This is the load deck of an unmanned yard carrier; it bears 300 kg of spread load outdoors, and 30 are needed a year. Measured from the point on its top that lies on the centre line, midway between the axles (x across, y backward), it rests on frame rails whose outer faces lie at x ±265 from y -780 to -300, and at ±350 from there to 790. M6 studs hold it from below at (±292, -680), (±292, -400), (±377, 470) and (±377, 730). Separate ribs carry it over an open bay. The tyres begin at x ±413, centred on y ±580, and rise to 62 mm below the deck's top; the deck must overlap their inner edges to keep spray off the load. Two antennas, 27 mm thick at most, stand at x 446, y 70 and 140, and need open sky. Hands reach every outer edge.

The deck must be light, stiff at its rim and flat on top. I cut it from 3 mm 5052 sheet and fold fourteen sloping facets round it. They drop 42 mm on their outer face and 44 at the sheet's inner edge, which stiffens the overhang and still leaves 18 mm above a fully risen tyre.

At the ends the facets reach x ±470, over the tyres' inner edges. Between them the deck narrows to about ±394, which leaves the antennas in the open. The facet along this waist can't be folded from the same blank, because its flat shape would overlap its neighbours. I notch the sheet back to x ±322 there, and a separately folded strip is welded in.

Each facet ends 0.3 mm short of its mitre, so that the corner seams can be TIG welded and ground flush. Eight 6 mm holes take clinched studs. The lower edges are broken by 0.3 mm for hands.

The part in build123d (millimetres):

```python
"""Deck."""

from functools import cache
from math import cos, radians, sin, tan
from build123d import *

SIDES = {"left": 1, "right": -1}
Z = Vector(0, 0, 1)
SKIN, SKIN_R = 3, 4
EDGE_BREAK = 0.3
DECK_DROP = 42
FACET_SLOPE = 45
STEEP_SLOPE = 72
SEAM_GAP = 0.3
DECK_FRONT_Y, DECK_REAR_Y, FENDER_X, WAIST_X = -790, 836, 428, 352
WAIST_Y, WAIST_LENGTH, WAIST_RUN = 55, 640, 64
DECK_FRONT_X, DECK_REAR_X, DECK_TAIL_RUN, SKIRT_LEG = 368, 300, 30, 30
CHEEK_ANGLE = 30
HULL_X = 350
NOSE_X = 265
DECK_STUD_OUT = 27
DECK_TABS = [(NOSE_X, -680), (NOSE_X, -400), (HULL_X, 470), (HULL_X, 730)]


def outline(points, plane=Plane.XY):
    """A flat face through (x, y) corners; a third number rounds that corner."""
    corners, ends = [Vector(*p[:2]) for p in points], []
    for k, p in enumerate(points):
        here = corners[k]
        back, on = (corners[k - 1] - here).normalized(), (corners[(k + 1) % len(points)] - here).normalized()
        radius, half = p[2] if len(p) > 2 else 0, radians(back.get_angle(on)) / 2
        ends.append([here + back * radius / tan(half), here + (back + on).normalized() * radius * (1 / sin(half) - 1), here + on * radius / tan(half)] if radius else [here])
    edges = []
    for end, following in zip(ends, ends[1:] + ends[:1]):
        if len(end) > 1:
            edges.append(Edge.make_three_point_arc(*end))
        if (following[0] - end[-1]).length > 1e-6:
            edges.append(Edge.make_line(end[-1], following[0]))
    return plane * Face(Wire(edges))


def both_sides(half):
    """An outline from its +x half."""
    return [*half, *[(-p[0], *p[1:]) for p in reversed(half)]]


def slab(points, t, plane=Plane.XY, mode=Mode.ADD):
    """Extrudes an outline t along the plane's normal."""
    extrude(outline(points, plane), abs(t), dir=plane.z_dir * (1 if t > 0 else -1), mode=mode)


def setback(angle):
    """From the sharp outside corner of a fold in the skin to where its radius begins."""
    return (SKIN_R + SKIN) * tan(radians(angle) / 2)


def fold(edge, angle, span, leaf):
    """Folds skin away from the outer face at the plane's x axis, over span, and carries it on as the outline leaf. Gives the leaf's plane."""
    axis = Axis(edge.origin - edge.z_dir * (SKIN_R + SKIN), -edge.x_dir)
    across = Plane(edge.origin, edge.x_dir, -edge.y_dir)
    revolve(outline([(span[0], 0), (span[0], -SKIN), (span[1], -SKIN), (span[1], 0)], across), axis, angle)
    normal = edge.z_dir.rotate(Axis((0, 0, 0), axis.direction), angle)
    plane = Plane(axis.position + normal * (SKIN_R + SKIN), edge.x_dir, normal)
    slab(leaf, -SKIN, plane)
    return plane


def holes(points, d, depth=2 * SKIN, plane=Plane.XY):
    """Plain holes from the plane down."""
    with Locations(plane), Locations(*[tuple(p) for p in points]):
        Cylinder(d / 2, depth, align=(Align.CENTER, Align.CENTER, Align.MAX), mode=Mode.SUBTRACT)


def break_edges(panel, size, below=None, open_hole=None):
    """Chamfers both rims of the skin's cut faces, or those under the height below. Round holes stay square for their studs, screws and glands, but those of the diameter open_hole."""
    across = lambda edge: abs(edge.length - SKIN) < 1e-4
    straights = [face.edges().filter_by(GeomType.LINE) for face in panel.faces()]
    rims = [edge for edges in straights if any(map(across, edges)) for edge in edges if not across(edge)]
    rims += panel.edges().filter_by(GeomType.CIRCLE).filter_by(lambda edge: round(2 * edge.radius, 2) == open_hole)
    if size:
        chamfer([edge for edge in rims if below is None or edge.bounding_box().max.Z < below], size)


DECK_HALF = [((DECK_FRONT_X, DECK_FRONT_Y), STEEP_SLOPE), ((FENDER_X, DECK_FRONT_Y + (FENDER_X - DECK_FRONT_X) * tan(radians(CHEEK_ANGLE))), FACET_SLOPE),
             ((FENDER_X, WAIST_Y - WAIST_LENGTH / 2 - WAIST_RUN), FACET_SLOPE), ((WAIST_X, WAIST_Y - WAIST_LENGTH / 2), FACET_SLOPE),
             ((WAIST_X, WAIST_Y + WAIST_LENGTH / 2), FACET_SLOPE), ((FENDER_X, WAIST_Y + WAIST_LENGTH / 2 + WAIST_RUN), FACET_SLOPE),
             ((FENDER_X, DECK_REAR_Y - DECK_TAIL_RUN), FACET_SLOPE), ((DECK_REAR_X, DECK_REAR_Y), STEEP_SLOPE)]
DECK_CORNERS = [Vector(*p) for p in both_sides([p for p, _ in DECK_HALF])]
DECK_SLOPES = [*[s for _, s in DECK_HALF], *[s for _, s in DECK_HALF[-2::-1]], FACET_SLOPE]
WAIST_FACETS = (3, 11)
DECK_STUDS = [(s * (x + DECK_STUD_OUT), y) for s in SIDES.values() for x, y in DECK_TABS]


def facet_line(k):
    """Facet k of the deck: a point of its crease, the way along it, the way outward and its slope."""
    k %= len(DECK_CORNERS)
    along = (DECK_CORNERS[k] - DECK_CORNERS[(k + 1) % len(DECK_CORNERS)]).normalized()
    return DECK_CORNERS[k], along, Z.cross(along), DECK_SLOPES[k]


def facet(k):
    """Where the fold of facet k begins, its span, and its leaf, mitred to both neighbours."""
    corner, along, out, slope = facet_line(k)
    origin = corner - out * setback(slope)
    normal = lambda o, s: Z * cos(radians(s)) + o * sin(radians(s))
    down = out * cos(radians(slope)) - Z * sin(radians(slope))
    length = DECK_DROP / sin(radians(slope)) - setback(slope)
    ends = []
    for other, way in ((k + 1, 1), (k - 1, -1)):
        point, _, its_out, its_slope = facet_line(other)
        its_normal, hollow = normal(its_out, its_slope), way * along.dot(its_out) > 0
        depth = 0 if hollow else SKIN
        mitre = lambda w: ((point - corner - down * (w + setback(slope)) + normal(out, slope) * depth).dot(its_normal) - depth) / along.dot(its_normal) + way * SEAM_GAP
        top = (point - its_out * setback(its_slope) - origin).dot(its_out) / along.dot(its_out)
        ends.append((way * max(way * top + SEAM_GAP, way * mitre(0)), mitre(length), top))
    (a, a_low, a_top), (b, b_low, b_top) = ends
    return Plane(origin, along, Z), slope, (a, b), [(a, 0), (b, 0), (b_low, length), (a_low, length)], origin + along * b_top


@cache
def make_deck(edge_break=EDGE_BREAK):
    """Origin on the top's centre line, midway between the axles, which is 22 ahead of the flat's own middle. The corner seams are TIG welded and ground flush."""
    top = []
    for k in range(len(DECK_CORNERS)):
        corner = facet(k)[4]
        inset = (WAIST_X - SKIRT_LEG) * (1 if corner.X > 0 else -1), corner.Y
        top += [inset] * (k - 1 in WAIST_FACETS) + [(corner.X, corner.Y)] + [inset] * (k in WAIST_FACETS)
    with BuildPart() as deck:
        slab(top, -SKIN)
        for k in range(len(DECK_CORNERS)):
            if k not in WAIST_FACETS:
                fold(*facet(k)[:4])
        holes(DECK_STUDS, 6)
        break_edges(deck, edge_break, 1 - DECK_DROP)
    return deck.part


result = make_deck()
```
